Lid for the connector box at a robot's foot. It also carries the small battery board that keeps the position counts alive, so that lid and board lift out together.

Measured from the middle of the opening:
- The opening is 70 × 136 mm, in a flat seat of 96 × 172 mm.
- Four M4 threads in the seat at x ±41, y ±78. A foam seal lies between, held to a 1 mm gap by rings on the screws.
- The board is 62 × 100 mm and hangs inside on four blind press-in standoffs with 4.2 mm barrels, at x ±26, y ±45.
- Dust and splashes must stay out (IP54), in a welding shop at 0 to 45 °C.
- Yearly need: 400.

This is a flat cover with a light board under it, so a plain sheet does the job: aluminium 5052-H32, 1.9 mm thick, laser cut and tumbled. It is soft enough for the standoffs to be pressed in.

The outline is that of the seat, 96 × 172 mm with 5 mm corners. It overlaps the opening by 13 mm on the long sides and 18 mm at the ends, which covers the seal and the screws.

Four 4.5 mm holes clear the M4 screws. Four 4.2 mm holes take the standoffs' barrels. As those are blind, the holes are filled and let no water through, and none of the board's screws comes through to the top. The board is smaller than the opening by 8 mm one way and 36 mm the other, so it passes through while fixed to the lid.

CAD program (CadQuery, mm):

```python
"""Battery lid."""

import cadquery as cq

THIN_SHEET = 1.9
CLEARANCE = {3: 3.4, 4: 4.5, 5: 5.5, 6: 6.6, 8: 9, 10: 11, 12: 13.5, 16: 18}

LID_LENGTH, LID_WIDTH = 96, 172
BOARD_HOLES = (52, 90)
LID_SCREWS = [(u * (LID_LENGTH / 2 - 7), v * (LID_WIDTH / 2 - 8)) for u in (-1, 1) for v in (-1, 1)]
BOARD_SCREWS = [(u * BOARD_HOLES[0] / 2, v * BOARD_HOLES[1] / 2) for u in (-1, 1) for v in (-1, 1)]
STANDOFF_HOLE = 4.2

lid = (
    cq.Workplane("XY")
    .box(LID_LENGTH, LID_WIDTH, THIN_SHEET, centered=(True, True, False))
    .edges("|Z")
    .fillet(5)
)
lid = (
    lid.cut(cq.Workplane("XY").pushPoints(LID_SCREWS).circle(CLEARANCE[4] / 2).extrude(THIN_SHEET))
    .cut(cq.Workplane("XY").pushPoints(BOARD_SCREWS).circle(STANDOFF_HOLE / 2).extrude(THIN_SHEET))
)

result = lid
```
